Please design the pressure piece for the pan lock of a tabletop telescope. A vertical nylon post turns in a hub, and an M5 bolt in the hub's side locks it. Your piece goes between them, so that the steel does not chew the post.

Take the post's axis as datum. At the bolt's height the post is 11.75 mm across, and it narrows downward by 0.6° a side. The bolt's axis meets the post's squarely. The bolt ends in a 3.8 mm flat, 9.1 mm from the datum when it touches. The hole for your piece is 5.4 mm across at that point and 5.3 mm at the post.

Finger torque of about 0.2 N m gives some 200 N. Lightly loaded, the piece must act as a smooth drag while the post turns. Yearly need: 50,000.

This piece must slide on nylon at light load and grip it at 200 N without marking it. Acetal does both: it runs smoothly on nylon and is stiff enough for the bolt's small flat, where 200 N over 11 mm² gives about 18 MPa.

The front is hollowed to the post's own taper and radius. This spreads the load, and it also keys the shoe to the post, so it does not spin with the bolt. The back is flat for the bolt's tip.

The body is 5.2 mm across at the back and narrows toward the post with the hole, which leaves a little under 0.1 mm a side all along. It is 3.2 mm long in the middle, which fills the space between post and bolt. A two-plate mould parted at the flat end makes it, with the draft running the way the hole already tapers.

The part in OpenSCAD (millimetres):

```openscad
// Pan shoe. Its own origin is on the post's axis, and its z along the lock's bolt.

$fn = 96;

DRAFT = 0.6;
K = tan(DRAFT);
POST_R = 6;
POST_L = 18;
POST_WAVE = [12.2, 15, 0.2, 0.5];
POST_WAVES = 3;
POST_END = POST_L + POST_WAVE[3] + (POST_WAVES - 1) * POST_WAVE[2];
SHOE_R = 2.6;  // between the pan lock's bolt and the post
SHOE_L = 3.2;
HOOD_R = 11.8;

// A boss or core pin that narrows by slope from z0 to z1.
module peg(r, z0, z1, slope = K) {
    rotate_extrude()
        polygon([[0, z0], [r, z0], [r - slope * abs(z1 - z0), z1], [0, z1]]);
}

PAN_TIP = POST_R - K * HOOD_R + SHOE_L;

module post() {
    rotate([-90, 0, 0])
        peg(POST_R, HOOD_R, HOOD_R - POST_END);
}

module shoe() {
    difference() {
        peg(SHOE_R, PAN_TIP, POST_R - 1);
        post();
    }
}

shoe();
```
